- Fixed gear round which the drive of a radiography arm walks; it also holds the arm's end stops.
- Datum: the arm's axis and the front face of its slewing bearing. Angles count anticlockwise from the right, seen from the front.
- Bearing outer ring: 210 mm, free for 21 mm behind its front face; twelve 9 mm holes on a 187 mm circle, one of them at 0°; M8 screws come through from behind.
- Pinion: module 2, 17 teeth, 127 mm from the axis.
- A hub of 138 mm turns inside. The arm's wall is 29 mm in front of the bearing.
- A stop block on the arm, 16 mm wide at 82 mm radius, reaches back to 21 mm from the bearing. It must be stopped with its middle at −34° and +124°.
- Torque 500 N m, for short times 750.
- Indoors, greased, slow: under 1 rpm.
- 200 a year.

The centre distance settles the teeth: 2 × 127 / 2 − 17 = 110. At 110 mm radius, 500 N m is 4.5 kN on a tooth. The pinion covers 21 of the teeth's 25 mm. Over that width the force bends the root to about 240 MPa, and 360 at the peak, so I choose 42CrMo4 with induction-hardened teeth.

A 6 mm lip reaches back over the bearing's outer ring, which is free for 21, and centres the gear on it; this register is ground, because it sets the mesh. Its chamfer takes 0.5 mm and the ring's rounded corner at least 1 mm, which leaves some 4 mm that touch. Of a 2 mm lip at most 0.5 mm would touch, and the screws' play would let the gear sit 0.5 mm off the axis. The front face ends 19 mm from the bearing, 2 mm short of the passing stop block. A 146 mm bore clears the hub by 4 mm.

Twelve M8 threads take the bearing's own screws, so one set clamps both. Two ground holes at 82 mm radius hold 10 mm hardened pins, 9.1° outside the stopping angles: half the block and half a pin. The blank is turned, then hobbed.

The part in FreeCAD (millimetres):

```python
"""Ring gear."""

import math
import FreeCAD as App
import Part
from FreeCAD import Vector

TURN_RANGE = (-30, 120)                         # + raises the tube
TURN_OVERRUN = 4
RING_OD = 210
OUTER_PCD = 187
MODULE = 2
GEAR_TEETH = 110
GEAR_W = 25                                     # with the lip
GEAR_LIP = 6                                    # centres the gear on the bearing's outer ring
BACKLASH = 0.12
STOP_R, STOP_PIN, STOP_SEAT, DOG = 82, (10, 26), 9.97, (14, 8, 16)


def polar(r, angle):
    return Vector(r * math.cos(math.radians(angle)), r * math.sin(math.radians(angle)), 0)


def bolt_circle(d, count, start=0):
    return [polar(d / 2, start + 360 * k / count) for k in range(count)]


def holes(points, d, a, b):
    return [Part.makeCylinder(d / 2, b - a, p + Vector(0, 0, a)) for p in points]


def spun(profile):
    """Revolves (radius, z) points about z."""
    points = [Vector(r, 0, z) for r, z in profile]
    face = Part.Face(Part.makePolygon(points + points[:1]))
    return face.revolve(Vector(0, 0, 0), Vector(0, 0, 1), 360)


def spur(teeth, phase=0):
    """Involute teeth, 20 degrees; one is centred on the phase angle."""
    pitch_r, pressure = MODULE * teeth / 2, math.radians(20)
    base, root, tip = pitch_r * math.cos(pressure), pitch_r - 1.25 * MODULE, pitch_r + MODULE

    def involute(a):
        return math.tan(a) - a

    def half(r):
        return math.degrees((math.pi * MODULE / 2 - BACKLASH) / 2 / pitch_r + involute(pressure) - involute(math.acos(base / r)))

    middle, edges = (root + tip) / 2, []
    for k in range(teeth):
        at = phase + 360 * k / teeth
        arcs = [
            [polar(r, at - half(r)) for r in (root, middle, tip)],
            [polar(tip, at + side * half(tip)) for side in (-1, 0, 1)],
            [polar(r, at + half(r)) for r in (tip, middle, root)],
            [polar(root, at + half(root)), polar(root, at + 180 / teeth), polar(root, at + 360 / teeth - half(root))],
        ]
        edges += [Part.Arc(*points).toShape() for points in arcs]
    return Part.Face(Part.Wire(edges))


OUTER_HOLES = bolt_circle(OUTER_PCD, 12)
DOG_ANGLE = math.degrees(math.asin((DOG[2] + STOP_PIN[0]) / 2 / STOP_R))
TURN_ENDS = (TURN_RANGE[0] - TURN_OVERRUN, TURN_RANGE[1] + TURN_OVERRUN)
TURN_STOPS = [polar(STOP_R, TURN_ENDS[0] - DOG_ANGLE), polar(STOP_R, TURN_ENDS[1] + DOG_ANGLE)]


def make_ring_gear():
    """z runs from the bearing's front face toward the arm's wall; x points to 0 degrees."""
    top = GEAR_W - GEAR_LIP
    gear = spur(GEAR_TEETH).extrude(Vector(0, 0, GEAR_W))
    gear.translate(Vector(0, 0, -GEAR_LIP))
    gear = gear.cut(spun([(0, -GEAR_LIP), (RING_OD / 2 + 0.5, -GEAR_LIP), (RING_OD / 2, -GEAR_LIP + 0.5), (RING_OD / 2, 0), (73, 0), (73, top), (0, top)]))
    return gear.cut(holes(OUTER_HOLES, 8, 0, top) + holes(TURN_STOPS, STOP_SEAT, 0, top))


result = make_ring_gear()
Part.show(result)
```
